- One half of a small tilting camera's housing, on the side that the servo drives.
- Datum: tilt axis along x at y = z = 0; the halves meet at x = 0; the lens looks toward −y on an axis at z = −23.
- Servo output: 5 mm round with two flats 4 mm apart, ending at x = 9.2, with an M2.5 thread for a countersunk screw. Stall torque 0.06 N·m.
- Between the halves' pivots: a fixed lug reaching x = 7.4, 7 mm in radius.
- Sensor board: 17 × 17 × 1 mm, centred on the lens axis at y = −6.5; it gives off heat. Its lens holder is 13.6 mm across.
- Front: a soft bezel grips a 25.2 mm spigot, 3.5 mm long, ahead of y = −17.5, by a 0.4 mm bead.
- Other half: two 2.2 mm screws come through it at (y, z) = (−1.5, −17) and (11.2, −25).
- Tilts 35° up, 70° down. A plate's rim lies at z = 12.2, y = 19.4 to 21.
- 20,000 a year.

The housing wraps a square board and a round lens, so I make it a barrel, split lengthwise, that closes around them. ABS moulds the thin shape well and takes thread-forming screws.

The wall is 1.5 mm. The barrel is 14.6 mm in radius at its widest and narrows to 11.2 mm at the tail, with a 2.5 mm edge radius. At 70° down this tail passes the plate's rim by just under 1 mm.

An ear 3.4 mm thick rises to the servo. Its socket repeats the two flats with 0.1 mm of play, 1.5 mm deep. At stall the flats press with about 13 MPa on average, which ABS bears. A countersink outside takes the screw.

Inside, a slotted rib holds the board's edge, and two 4.6 mm bosses have 1.8 mm pilots, 9.5 mm deep. Three slots in the tail let heat out. The spigot has a groove for the bezel's bead.

The part in CadQuery (millimetres):

```python
"""Camera right half. The right half (side 1) is driven by the servo and takes the screws' threads; the left (-1) carries the bush and their heads."""

import math
import cadquery as cq

DRAFT, PIN_DRAFT = 1, 0.55
SCREW_PILOT = 1.8
BOSS_D = 4.6
OUTPUT_D = 5
OUTPUT_AF = 4
OUTPUT_TO = 9.2
BARREL_Z, BARREL_WALL = -23, 1.5
BARREL = [(-17.5, 13.6), (3, 14.6), (17, 11.2)]  # along the axis, radius
BARREL_EDGE, TAIL_CROWN = 2.5, 1
EAR_IN, EAR_OUT, EAR_R, EAR_BASE, EAR_FOOT, DECK_RISE = 7.7, 11.1, 6.4, (-14, 13), -16, 0.15
FACE_Y = -23
SPIGOT_R = 12.6
SPIGOT_L = 3.5
BEAD = 0.4
BEAD_W = 1.4
BEAD_AT = 0.4
TAIL_SLOTS, TAIL_SLOT_W, TAIL_SLOT_H = (-3, 0, 3), 10, 1.3  # let the sensor's heat out
CARD, CARD_T, CARD_GRIP, SENSOR_Y = 17, 1, 1.3, -6.5  # the sensor board
CAMERA_SCREWS, CAMERA_PILOT = [(-1.5, -17), (11.2, -25)], 9.5


def tan(degrees):
    return math.tan(math.radians(degrees))


def double_flat(play=0):
    flats = cq.Workplane("YZ").rect(OUTPUT_AF + play, 2 * OUTPUT_D).extrude(OUTPUT_TO)
    return cq.Workplane("YZ").circle((OUTPUT_D + play) / 2).extrude(OUTPUT_TO).intersect(flats)


def barrel(inset):
    """The camera's body, inset from its skin; in front a spigot carries the bezel."""
    (y0, r0), (y1, r1), (y2, r2) = BARREL
    nose = y0 - SPIGOT_L - inset
    crown = cq.Vector(y2 - inset + TAIL_CROWN, 0)
    corner = cq.Vector(y2 - inset, r2 - inset * 0.8)
    back = cq.Vector(y1, r1 - inset)

    # the tail's edge is rounded between these two points
    up, along = (corner - crown).normalized(), (back - corner).normalized()
    trim = (BARREL_EDGE - inset) * math.tan(up.getAngle(along) / 2)
    start, end = corner - up * trim, corner + along * trim

    return (
        cq.Workplane("YZ", origin=(0, 0, BARREL_Z))
        .moveTo(nose, 0)
        .lineTo(crown.x, crown.y)
        .lineTo(start.x, start.y)
        .tangentArcPoint((end.x, end.y), relative=False)
        .lineTo(back.x, back.y)
        .lineTo(y0 + inset, r0 - inset)
        .lineTo(y0 + inset - 0.1, SPIGOT_R - inset)
        .lineTo(nose, SPIGOT_R - inset)
        .close()
        .revolve(360, (0, 0, 0), (1, 0, 0))
    )


def ear():
    """An ear's outline, drawn from the parting outward with its draft."""

    def touch(y, turn):
        angle = math.atan2(EAR_FOOT, y) + turn * math.acos(EAR_R / math.hypot(y, EAR_FOOT))
        return EAR_R * math.cos(angle), EAR_R * math.sin(angle)

    return (
        cq.Workplane("YZ")
        .moveTo(EAR_BASE[0], EAR_FOOT)
        .lineTo(EAR_BASE[1], EAR_FOOT)
        .lineTo(*touch(EAR_BASE[1], 1))
        .threePointArc((0, EAR_R), touch(EAR_BASE[0], -1))
        .close()
        .extrude(EAR_OUT, taper=DRAFT)
    )


def ear_gap():
    """The room for the lug between the ears, over a deck that follows the barrel's back."""
    line = [(y, BARREL_Z + r + DECK_RISE) for y, r in BARREL]
    outline = (
        cq.Workplane("YZ")
        .polyline(line + [(line[-1][0], 2 * EAR_R), (line[0][0], 2 * EAR_R)])
        .close()
        .val()
    )
    face = cq.Face.makeFromWires(outline)
    return cq.Workplane(obj=cq.Solid.extrudeLinear(face, cq.Vector(EAR_IN, 0, EAR_IN * tan(DRAFT))))


def tail_slots():
    return (
        cq.Workplane("YZ")
        .pushPoints([(BARREL[-1][0] + 0.2, BARREL_Z + z) for z in TAIL_SLOTS])
        .rect(4, TAIL_SLOT_H)
        .extrude(TAIL_SLOT_W / 2, taper=DRAFT)
    )


def bead():
    """The ring inside the bezel, and its groove in the spigot; drawn back from the face."""
    end = BARREL[0][0] - FACE_Y - BEAD_AT
    return (
        cq.Workplane("YZ", origin=(0, FACE_Y, BARREL_Z))
        .polyline([
            (end + 0.3, SPIGOT_R + 0.2),
            (end - 0.6, SPIGOT_R - BEAD),
            (end - BEAD_W + BEAD / 2, SPIGOT_R - BEAD),
            (end - BEAD_W - 0.1, SPIGOT_R + 0.2),
        ])
        .close()
        .revolve(360, (0, 0, 0), (1, 0, 0))
    )


lug = ear().cut(ear_gap())

# a slotted rib holds the sensor board
rib = (
    cq.Workplane(cq.Plane(origin=(15, SENSOR_Y, BARREL_Z), xDir=(0, 1, 0), normal=(-1, 0, 0)))
    .rect(CARD_T + 2.4, 2 * BARREL[1][1])
    .extrude(15 - (CARD / 2 - CARD_GRIP), taper=0.6)
)
bosses = cq.Workplane("YZ").pushPoints(CAMERA_SCREWS).circle(BOSS_D / 2).extrude(15, taper=-DRAFT)
fittings = rib.union(bosses).intersect(barrel(BARREL_WALL / 2))

card = cq.Workplane("XY", origin=(0, SENSOR_Y, BARREL_Z)).box(CARD + 0.2, CARD_T + 0.2, CARD + 0.2)
pilots = (
    cq.Workplane("YZ")
    .pushPoints(CAMERA_SCREWS)
    .circle(SCREW_PILOT / 2)
    .extrude(CAMERA_PILOT, taper=PIN_DRAFT)
)

half = (
    barrel(0)
    .union(lug)
    .cut(barrel(BARREL_WALL))
    .intersect(cq.Workplane("XY").box(40, 80, 80, centered=(False, True, True)))
    .union(fittings)
    .cut(card)
    .cut(tail_slots())
    .cut(bead())
    .cut(pilots)
    .cut(double_flat(0.1))
    .copyWorkplane(cq.Workplane("YZ", origin=(EAR_OUT, 0, 0)))
    .pushPoints([(0, 0)])
    .cskHole(2 * 1.35, 2 * 2.8, 90, depth=EAR_OUT - EAR_IN)
)

result = half
```
